The power board of a crop-spraying drone lies in a plastic case that is hosed down daily, and this part seals the case under its flat 2 mm aluminium lid. The case's mouth is 80 by 172 mm with 3 mm corners; round it runs a step 3.5 mm wide and 1.4 mm deep, with 6.5 mm outer corners, and eight M3 screws outside the step pull the lid down onto the rim. Dealers lift the lid for service, so the seal must stay with the case and must not hang into the mouth; we need 200 a year.

The lid closes on the case's rim, so the step's depth sets the squeeze and the screws cannot crush the seal. I choose closed-cell foam 2 mm thick. Pressed to 1.4 mm it gives up 30 % of its height, which takes up unevenness in a plastic rim and a thin lid. Solid rubber would need far more force for the same squeeze and would bow the lid between its screws.

The frame is cut in one piece, so it has no joint to leak. Outside it measures 86.6 by 178.6 mm, 0.2 mm inside the step's wall all round. Its opening is 80.4 by 172.4 mm, 0.2 mm back from the mouth. That leaves a band 3.1 mm wide. The foam has an adhesive back, so it stays in the step when the lid comes off.

CAD program (CadQuery, mm):

```python
"""Power gasket."""

import cadquery as cq

CASE_R = 3
FOAM_W = 3.5
FOAM_T = 2
POWER_CASE = dict(x=(294, 374), half=86)


def case_outline(case, out):
    (x0, x1), half = case["x"], case["half"] + out
    return (
        cq.Sketch()
        .push([((x0 + x1) / 2, 0)])
        .rect(x1 - x0 + 2 * out, 2 * half)
        .reset()
        .vertices()
        .fillet(CASE_R + out)
    )


case = POWER_CASE

gasket = (
    cq.Workplane("XY")
    .placeSketch(case_outline(case, FOAM_W - 0.2))
    .extrude(FOAM_T)
    .cut(cq.Workplane("XY").placeSketch(case_outline(case, 0.2)).extrude(FOAM_T))
)

result = gasket
```
